This plate is the visible front of a plug-in control unit in a 3 U rack. 300 a year are needed, for dry laboratories.

From the plate's centre, seen from the front:
- Slot: 21 steps of 5.08 mm wide, with another plate beside it. Standard plate height 128.4. M2.5 rack threads at x = ±45.72, y = ±61.25.
- Behind it, four spacers with M2.5 threads at x = ±46.2, y = ±45.2 carry the circuit boards. Their screws must not stand proud.
- Four buttons, 12.2 square at their widest, at x = −32.3, y = −34, −14, 6 and 26. They must move freely.
- Lamps of 3 mm at x = −17.3, y = −34, −14 and 6; and at x = 18.8, y = 5, −6, −15, −20.08, −25.16, −30.24 and −35.32.
- A trimmer reached by screwdriver at x = 18.8, y = 35.2.
- Buttons are pressed with about 4 N.

The screws into the spacers settle the thickness. A countersink of 5.6 mm over a 2.9 mm hole is 1.35 mm deep. In 2.5 mm sheet that leaves a land of 1.15 mm, while 1.5 mm sheet would leave a knife edge of 0.15 mm. So the plate is 2.5 mm 5052 aluminium, lasered, countersunk in a jig and painted.

It is 106.3 mm wide, 0.4 mm less than its slot, so neighbouring plates do not bind. The four rack holes are 2.9 mm.

The button holes are 12.8 mm square, giving 0.3 mm round each button. Lamps and trimmer share one hole size, 3.2 mm. In the closest row, at 5.08 mm pitch, that still leaves webs of 1.9 mm.

CAD program (CadQuery, mm):

```python
"""Faceplate."""

import cadquery as cq

STEP = 5.08
PLATE_H = 128.4
PLATE_T = 2.5
PLATE_GAP = 0.4
ROWS = 122.5
DRIVE = 21
SINK = 5.6
POST_PITCH = (92.4, 90.4)
BUTTON_HOLE = 12.8
BUTTONS = [(-32.3, -34 + 20 * k) for k in range(4)]  # power, standby, heater, vent
LAMP_X, LAMP_HOLE = (-17.3, 18.8), 3.2
GREEN_LAMPS = [(LAMP_X[0], y) for x, y in BUTTONS[:3]] + [(LAMP_X[1], 5), (LAMP_X[1], -6)]
RED_LAMPS = [(LAMP_X[1], -15 - STEP * k) for k in range(5)]
TRIMMER = (LAMP_X[1], 35.2)
CLEAR = {2.5: 2.9, 3: 3.4, 4: 4.5, 5: 5.5, 6: 6.6}
PLATE_SCREWS = ((DRIVE - 3) * STEP, ROWS)

result = (
    cq.Workplane("XY")
    .box(DRIVE * STEP - PLATE_GAP, PLATE_H, PLATE_T, centered=(True, True, False))
    .faces(">Z")
    .workplane(origin=(0, 0, 0))
    .rarray(*PLATE_SCREWS, 2, 2)
    .hole(CLEAR[2.5])
    .pushPoints(BUTTONS)
    .rect(BUTTON_HOLE, BUTTON_HOLE)
    .cutThruAll()
    .pushPoints(GREEN_LAMPS + RED_LAMPS + [TRIMMER])
    .hole(LAMP_HOLE)
    .rarray(*POST_PITCH, 2, 2)
    .cskHole(CLEAR[2.5], SINK, 90)
)
```
